- Takes drive from a belt pulley into the spur gears that turn a robot's tool flange. It lies on the wrist's bend axis.
- z = 0 is the outer face of the outer bearing; z runs inward.

Neighbours:
- Pulley, z = 0 to −10: bore 8 mm with a flat 3.5 mm from the axis, engaged from −2 to −8. It must be held on.
- Outer bearing, 15 × 28 × 7 mm: z = 0 to 7.
- Seal lip for a 17 mm shaft: z = 10.5 to 14.5.
- Inner bearing, 17 × 26 × 5 mm: z = 15 to 20, fitted from the pulley end.
- Mating gear: 49 teeth, module 1, 20°, face z = 24 to 30, centres 35.5 mm apart.

Duty: 1.1 N m at peak, 4,100 rpm, gear end in grease. Yearly need: 4,000.

Centres of 35.5 mm with a 49-tooth mate leave 2 × 35.5 − 49 = 22 teeth. I cut them on the shaft itself: a separate pinion would need a key and a fit for no gain.

The steel is 42CrMo4, turned, hobbed and induction-hardened on the teeth and on the seal land, to at least 45 HRC there: at 4,100 rpm the lip rubs at 3.6 m/s and would wear a groove in soft steel. The peak tooth force is 1.1 / 0.011 = 100 N. On a 6 mm face that bends a tooth to about 50 MPa. Behind the teeth the shaft is 19 mm, just under their 19.5 mm root, so the hob runs out freely, and the step locates the inner bearing.

From there every diameter falls toward the pulley, since both bearings go on from that end. Their seats are ground to 17.007 and 15.007 mm for a light press. The ground seal land is 16.96 mm, so the inner bearing slides over it.

The 7.98 mm end has the pulley's flat and an M3 thread. It stops 0.2 mm inside the pulley's hub, so the screw clamps the hub.

The model, in build123d:

```python
"""Twist input shaft. Here z runs outward, toward the pulley, and the outer face of the outer bearing is at z = 68."""

import math
from collections import namedtuple
from build123d import *

X, Y, Z = Vector(1, 0, 0), Vector(0, 1, 0), Vector(0, 0, 1)
Bore = namedtuple("Bore", "at out d rise fit", defaults=(False,))  # a fit is H7, with a lead-in
Pad = namedtuple("Pad", "at out w h rise r", defaults=(0,))  # r: the corner radius of a pocket; 0 is faced right across
Spigot = namedtuple("Spigot", "at out d rise around")  # a boss that is left standing on a face, which is cut out to the diameter `around`
Holes = namedtuple("Holes", "points out d depth kind pitch", defaults=("drill", 0))  # drill, tap, ream or flat
Slot = namedtuple("Slot", "start end out d depth radius", defaults=(0,))  # between two points of its floor; with a radius, anticlockwise seen from the tool
Turned = namedtuple("Turned", "start outside inside edge", defaults=((), 0.4))  # steps of (diameter, up to z), with chamfered edges


def facing(at, out):
    """The plane through `at` that looks along `out`."""
    return Plane(at, x_dir=Y if abs(Vector(out).X) > 0.9 else X, z_dir=out)


def polar(r, angle):
    return r * math.cos(math.radians(angle)), r * math.sin(math.radians(angle))


LEAD_IN = 0.5
SLIP = 0.04  # taken off the seal land, so that the inner bearing slides over it
PRESS = 0.007  # interference of a bearing ring: shaft k5, housing M7
PITCH = {3: 0.5, 4: 0.7, 5: 0.8, 6: 1, 8: 1.25, 10: 1.5, 12: 1.75, 16: 2}
STUB_D, STUB_FLAT, STUB_L, HUB_L = 8, 3.5, 9.8, 10  # the flatted shaft end that takes a pulley or a wave generator
TWIST_INPUT_SEAL = (17, 25, 4)
PRONG_Y = 68
TWIST_BEARING_Y = 48
INPUT_TEETH = 22
BACKLASH = 0.04
GEAR_Y = (38, 44)
TWIST_SHAFT = Turned(GEAR_Y[0], [(INPUT_TEETH + 2, GEAR_Y[1]), (19, TWIST_BEARING_Y), (17 + PRESS, 53), (TWIST_INPUT_SEAL[0] - SLIP, 61), (15 + PRESS, 67.9), (STUB_D - 0.02, 77.8)], (), 0.2)


def seat(at, out, turn=0):
    """The place of a piece whose z lies along `out`."""
    return facing(at, out).location * Rot(0, 0, turn)


def outline(points, inset=0):
    """A face from corners (u, v) or (u, v, radius), drawn in by `inset` all round."""
    spots = [Vector(p[0], p[1]) for p in points]
    sense = math.copysign(1, sum(a.cross(b).Z for a, b in zip(spots, spots[1:] + spots[:1])))
    turns = []
    for before, here, after, p in zip(spots[-1:] + spots[:-1], spots, spots[1:] + spots[:1], points):
        a, b = (before - here).normalized(), (after - here).normalized()
        half, middle, convex = math.acos(a.dot(b)) / 2, (a + b).normalized(), math.copysign(1, b.cross(a).Z) * sense
        here += middle * (convex * inset / math.sin(half))
        r = max(p[2] - convex * inset, 1) if len(p) > 2 else 0
        turns.append((here + a * (r / math.tan(half)), here + middle * (r / math.sin(half) - r), here + b * (r / math.tan(half))))
    edges = []
    for turn, following in zip(turns, turns[1:] + turns[:1]):
        if turn[0] != turn[2]:
            edges.append(Edge.make_three_point_arc(*turn))
        edges.append(Edge.make_line(turn[2], following[0]))
    return Face(Wire(edges))


def across(axis, level):
    """The plane square to an axis whose u and v are the other two axes in their order."""
    return {"x": Plane.YZ.offset(level), "y": Plane.XZ.offset(-level), "z": Plane.XY.offset(level)}[axis]


def slab(points, axis, start, end, edges=(0, 0), inset=0, draft=0):
    """An outline extruded along an axis, with the edges of its two ends rounded; with draft it narrows toward the end."""
    direction = {"x": X, "y": Y, "z": Z}[axis]
    foot = across(axis, start) * outline(points, inset)
    if draft:
        top = across(axis, end) * outline(points, inset + abs(end - start) * math.tan(math.radians(draft)))
        solid = Solid.make_loft([foot.outer_wire(), top.outer_wire()], ruled=True)
    else:
        solid = Solid.extrude(foot, direction * (end - start))
    for level, radius in zip((start, end), edges):
        if radius:
            solid = solid.fillet(radius, [e for e in solid.edges() if abs((e @ 0.5).dot(direction) - level) < 1e-4])
    return solid


def oblong(w, h, r, middle=(0, 0)):
    return [(middle[0] + a * w / 2, middle[1] + b * h / 2, r) for a, b in ((-1, -1), (1, -1), (1, 1), (-1, 1))]


def lump(centre, size, r):
    """A block with all its edges rounded."""
    block = Solid.make_box(*size, Plane(Vector(centre) - Vector(size) / 2))
    return block.fillet(r, block.edges()) if r else block


def spun(points, place=Location()):
    """An outline of (radius, z) revolved about z."""
    return place * Solid.revolve(Plane.XZ * outline(points), 360, Axis.Z)


def profile(piece):
    """The outer and the inner line of a turned piece as (radius, z), from its start to its end, with their chamfers."""
    lines = []
    for steps, outward in ((piece.outside, 1), (piece.inside, -1)):
        line, z = [], piece.start
        for k, (d, to) in enumerate(steps):
            rises = [outward * (d - steps[j][0]) / 2 if 0 <= j < len(steps) else 9 for j in (k - 1, k + 1)]
            if k == len(steps) - 1 and to < piece.outside[-1][1]:
                rises[1] = 0  # the floor of a blind bore
            a, b = (max(min(piece.edge, 0.8 * rise), 0) for rise in rises)
            line += [(d / 2 - outward * a, z)] * (a > 0) + [(d / 2, z + a), (d / 2, to - b)] + [(d / 2 - outward * b, to)] * (b > 0)
            z = to
        lines.append(line)
    return lines


def half_section(piece):
    """The sketch that a turned piece is revolved from."""
    outer, inner = profile(piece)
    end = outer[-1][1]
    axis = [] if inner and inner[-1][1] == end else [(0, end), (0, inner[-1][1] if inner else piece.start)]
    return Plane.XZ * outline(outer + axis + inner[::-1])


def drilled_depth(holes):
    """How deep the drill's full diameter goes under a thread or a reamed hole."""
    return holes.depth + {"tap": 1.6 * holes.pitch, "ream": 1}.get(holes.kind, 0)


def machine(*cuts):
    """Takes machined features out of the part that is being built."""
    tools = []
    for cut in cuts:
        if isinstance(cut, Bore):
            r = cut.d / 2
            mouth = [(r, cut.rise - LEAD_IN), (r + LEAD_IN + 0.1, cut.rise + 0.1), (0, cut.rise + 0.1)] if cut.fit else [(r, cut.rise), (0, cut.rise)]
            tools += [spun([(0, 0), (r, 0), *mouth], seat(cut.at, cut.out))]
        elif isinstance(cut, Spigot):
            tools += [spun([(cut.d / 2, 0), (cut.around / 2, 0), (cut.around / 2, cut.rise), (cut.d / 2, cut.rise)], seat(cut.at, cut.out))]
        elif isinstance(cut, Pad):
            tools += [seat(cut.at, cut.out) * slab([p[:3 if cut.r else 2] for p in oblong(cut.w, cut.h, cut.r)], "z", 0, cut.rise)]
        elif isinstance(cut, Slot):
            plane = facing(cut.start, cut.out)
            end = plane.to_local_coords(cut.end)
            with BuildSketch(plane, mode=Mode.PRIVATE) as slot:
                if cut.radius:
                    with BuildLine(mode=Mode.PRIVATE) as path:
                        RadiusArc((0, 0), (end.X, end.Y), -cut.radius)
                    SlotArc(path.edge(), cut.d)
                else:
                    SlotCenterPoint((end.X / 2, end.Y / 2), (0, 0), cut.d)
            tools += [Solid.extrude(slot.sketch.face(), cut.out * (cut.depth + 0.3))]
        else:
            r, pilot, deep = cut.d / 2, (cut.d - cut.pitch) / 2 - 0.1 * (cut.kind == "ream"), drilled_depth(cut)
            step = [(pilot, -cut.depth), (pilot, -deep)] if pilot < r else []
            point = 0 if cut.kind == "flat" else pilot * math.tan(math.radians(20))
            hole = spun([(0, 0.3), (r, 0.3), (r, -cut.depth), *step, (0, -deep - point)])
            tools += [seat(p, cut.out) * hole for p in cut.points]
    add(tools, mode=Mode.SUBTRACT, clean=False)


def tooth_gaps(teeth, start, end):
    """What the hob takes out of a blank: involute teeth of module 1 and 20 degrees, one of them on +x."""
    r, pressure = teeth / 2, math.radians(20)
    base, involute = r * math.cos(pressure), lambda a: math.tan(a) - a
    half = lambda at: math.degrees((math.pi / 2 - BACKLASH) / teeth + involute(pressure) - involute(math.acos(min(base / at, 1))))
    edges, radii = [], (r - 1.25, r, r + 1.1)
    for k in range(teeth):
        rising, falling = ([polar(at, 360 * k / teeth + side * half(at)) for at in radii[::-side]] for side in (-1, 1))
        edges += [Edge.make_three_point_arc(*rising), Edge.make_line(rising[-1], falling[0]), Edge.make_three_point_arc(*falling),
                  Edge.make_line(falling[-1], polar(radii[0], 360 * (k + 1) / teeth - half(radii[0])))]
    ring = Pos(0, 0, start) * Face(Wire.make_circle(r + 3), [Wire(edges)])
    return Solid.extrude(ring, (0, 0, end - start))


def stub_flat(start, end):
    """What is milled off a shaft end to drive its pulley or wave generator."""
    return lump((STUB_FLAT + 1, 0, (start + end) / 2), (2, STUB_D, end - start), 0)


def end_thread(z, out):
    """The M3 thread in a shaft's end."""
    return Holes([Vector(0, 0, z)], out, 3, 8, "tap", PITCH[3])


TWIST_SHAFT_CUTS = [end_thread(PRONG_Y + STUB_L, Z)]
PULLEY_FLAT = (PRONG_Y + 1.5, PRONG_Y + HUB_L)

with BuildPart() as shaft:
    revolve(half_section(TWIST_SHAFT), Axis.Z)
    add(tooth_gaps(INPUT_TEETH, *GEAR_Y), mode=Mode.SUBTRACT)
    add(stub_flat(*PULLEY_FLAT), mode=Mode.SUBTRACT)
    machine(*TWIST_SHAFT_CUTS)

result = shaft.part
```
